Where a thin strut ends on a plastic fitting, a knock in the field could split the bonded joint, and this part backs it up from outside. The strut is aluminium tube, 8 mm outside and 6 mm inside. Measured from the tube's end, the fitting's spigot reaches 16 mm into it. The strut carries up to 160 N lengthwise, along with knocks from handling. Nothing else is fixed to the tube within 40 mm of its ends. Each aircraft has two struts, so 100 pieces are needed a year, for outdoor use.

The weak place is the end of the spigot, where the tube suddenly has nothing inside it. The sleeve must therefore reach past that point. I make it 24 mm long, 8 mm more than the spigot.

It is turned from 6061 bar, the same metal as the tube, so the two grow alike with heat. The bore is 8.1 mm, which leaves 0.05 mm all round for adhesive. The outside is 10 mm.

That thin wall is enough. The tube's second moment of area is 137 mm⁴ and the sleeve adds π × (10⁴ − 8.1⁴) / 64 = 280 mm⁴, so the covered end is three times as stiff in bending.

The outer edges are broken by 0.3 mm, for hands and cables.

CAD program (FreeCAD, mm):

```python
"""Brace ferrule."""

import FreeCAD as App
import Part
from FreeCAD import Vector

EDGE = 0.3  # lead-in
BRACE_D = 8
FERRULE_L = 24

outside = Part.makeCylinder((BRACE_D + 2) / 2, FERRULE_L)
rims = [e for e in outside.Edges if isinstance(e.Curve, Part.Circle)]
outside = outside.makeChamfer(EDGE, rims)

inside = Part.makeCylinder((BRACE_D + 0.1) / 2, FERRULE_L + 2, Vector(0, 0, -1))

result = outside.cut(inside)
Part.show(result)
```
